A floor robot is started with one round button in its top. Heights are from the deck under it, positions from the button's axis.
- It fills a 32 mm hole in a panel whose face lies about 5.6 mm up, and stands slightly proud.
- The deck has four guide holes, 5.1 mm across and 4 mm deep, at (±6, ±9), open below for retention by 2.2 x 4.5 mm thread-forming screws with 6.4 mm flanges.
- A seat 9.4 mm across rises 2 mm in the middle, with a 4.5 mm hole through it and the deck to the key. A spring of 11 mm outside diameter surrounds it, 6 mm long when fitted, pushing up with 2 N.
- The key's plunger ends at 0.5 mm, closes after 0.5 mm and bottoms at 1.3 mm.
- A press anywhere, also at the edge, must work; a finger may push with 20 N.
- 100,000 a year.

An edge press is the hard case, because a single central guide would jam or tilt without closing the key. Four 4.8 mm stems run in the guide holes, each with a pilot for a retaining screw from below. Pressed at one edge, the button rocks on the far screw heads and its middle still goes down.

A 3 mm pin ends on the plunger at 0.5 mm. Round it, a cross 7 mm wide stops on the central seat after 1 mm, before the key bottoms. Under a central push about 6 mm² of the cross bears, so 20 N gives 3.3 MPa. A push at the side, 14.4 mm out, is worse: the button levers on the far flanges, 9.2 mm beyond the axis, and one arm, 3.5 mm out, would take 20 × 23.6 / 12.7 = 37 N on 1.5 mm². That is 25 MPa on average, but the tilted arm bears on its tip, at about twice that, and ABS yields at 40 MPa or so. The skirt relieves it. It ends 2 mm above the deck and stays clear in a light press, even when the button tilts; with the arm on its stop, the pressed side is 24.7 / 12.7 = 1.94 mm down, and once the plastic gives by a few hundredths it lands on the deck and carries the push. The middle is then 9.2 / 12.7 = 0.72 mm down, so the key has closed.

The cap is 31 mm across, which leaves 0.5 mm all round, and its top is 2 mm thick. It is injection moulded in ABS, parted at the skirt's foot. Short ribs brace the stems toward the skirt.

The model, in CadQuery:

```python
"""Button. Heights run from the floor, with the deck at 86; the button's axis is x = y = 0. Pressed at its edge, it rocks on the far stems' screw heads and still closes the key: the skirt stays clear until then, and the stop is in the middle."""

import math
import cadquery as cq

WALL = 2
DRAFT = 0.5
SMALL_PILOT = 1.75
GROOVE_Z = 82
DECK_Z = 86
KNOB_D = 31
KNOB_Z = 94
BUTTON_TRAVEL = 1
BUTTON_FOOT = 88
BUTTON_STEMS = (6, 9)

r, ceiling = KNOB_D / 2, KNOB_Z - WALL
stems = [(side * BUTTON_STEMS[0], way * BUTTON_STEMS[1]) for way in (1, -1) for side in (1, -1)]


def below_ceiling():
    return cq.Workplane("XY", origin=(0, 0, ceiling))


button = (
    cq.Workplane("XZ")
    .polyline([
        (0, KNOB_Z),
        (r - 1.1, KNOB_Z),
        (r - 0.1, KNOB_Z - 1),
        (r, BUTTON_FOOT),
        (r - 1.7, BUTTON_FOOT),
        (r - 1.8, ceiling),
        (0, ceiling),
    ])
    .close()
    .revolve(360, (0, 0, 0), (0, 1, 0))
)

# guide stems, stop ribs and the pin that presses the switch
button = button.union(below_ceiling().pushPoints(stems).circle(4.8 / 2).extrude(GROOVE_Z - ceiling, taper=DRAFT))

# each rib runs from its stem's axis into the skirt
rib_start, rib_end = math.hypot(*BUTTON_STEMS), r - 1.3
rib = (
    below_ceiling()
    .center((rib_start + rib_end) / 2, 0)
    .rect(rib_end - rib_start, 4.2)
    .extrude(BUTTON_FOOT - ceiling, taper=DRAFT)
)
for x, y in stems:
    button = button.union(rib.rotate((0, 0, 0), (0, 0, 1), math.degrees(math.atan2(y, x))))

button = button.union(below_ceiling().circle(3 / 2).extrude(DECK_Z + 0.5 - ceiling, taper=DRAFT))
for w, h in ((7, 1.2), (1.2, 7)):
    button = button.union(below_ceiling().rect(w, h).extrude(DECK_Z + 2 + BUTTON_TRAVEL - ceiling, taper=DRAFT))

# Deep cored holes for thread-forming screws
pilots = (
    cq.Workplane("XY", origin=(0, 0, GROOVE_Z))
    .pushPoints(stems)
    .circle((SMALL_PILOT + 0.1) / 2)
    .extrude(ceiling - GROOVE_Z, taper=0.7)
)

result = button.cut(pilots)
```
